At each end of a small crane truck, an arm reaches out over a two-wheel head and rests on it through an upright pin. It also carries the buffer that meets the end stop. Let x = 0 be the pin's axis, with x toward the truck's middle.

- Truck: two cross plates, 12 thick, at x = 128 to 140 and 228 to 240. They will be cut to the arm's outline.
- Pin: a 20 mm spigot, entering from below.
- Load at the pin: 5.6 kN upward.
- Buffer: plugs into an open end; head 30 thick, tail 40 long, 6 mm cross pin 20 behind the mouth. It is sold for the common hollow sections. Its face must be at x = -116.5, just past the wheel head.
- Room through the head: 86 wide, 47 high.
- 80 a year.

A hollow section gives the buffer its socket for nothing, and cutting it to length is most of the work. I take S355 box, 80 x 40 x 5, laid flat to pass through the head.

The arm overhangs the nearer plate by 128. There the moment is 5,600 x 128 = 0.72 kN m, and with about 12,500 mm³ of section modulus the stress is some 57 MPa.

The piece is 350 long. Its mouth is 86.5 beyond the pin, so the buffer's 30 mm head brings the face to 116.5. The inner end runs 23.5 past the second plate, which leaves an edge for welding on both sides.

A 20.5 hole in the lower wall only takes the pin's spigot, and the upper wall stays whole. A 6 mm hole through both walls, 20 from the mouth, takes the buffer's cross pin.

CAD program (build123d, mm):

```python
"""Aux tube, along x. Here x = 0 is the buffer's face, so the pin's axis is at x = 116.5; z = 0 is the tube's mid-height."""

from build123d import *

KING_D = 20
TUBE_W = 80
TUBE_H = 40
TUBE_WALL = 5
TUBE_R = 8
TUBE_NOSE = 116.5
BUFFER_T = 30
BUFFER_PIN = 20
AUX_TUBE_L = 380


def hollow_section(width, height, wall, radius):
    with BuildSketch() as sketch:
        RectangleRounded(width, height, radius)
        RectangleRounded(width - 2 * wall, height - 2 * wall, radius - wall, mode=Mode.SUBTRACT)
    return sketch.sketch


length = AUX_TUBE_L
king_pins = [TUBE_NOSE]
buffers = 1

start, end = BUFFER_T * (buffers > 0), length - BUFFER_T * (buffers > 1)
with BuildPart() as part:
    extrude(Plane.YZ.offset(start) * hollow_section(TUBE_W, TUBE_H, TUBE_WALL, TUBE_R), end - start)
    for x in (start + BUFFER_PIN, end - BUFFER_PIN)[:buffers]:
        with Locations((x, 0)):
            Hole(6 / 2, TUBE_H)
    with Locations(*((x, 0, -TUBE_H / 2) for x in king_pins)):
        Hole((KING_D + 0.5) / 2, TUBE_WALL + 1)

result = part.part
```
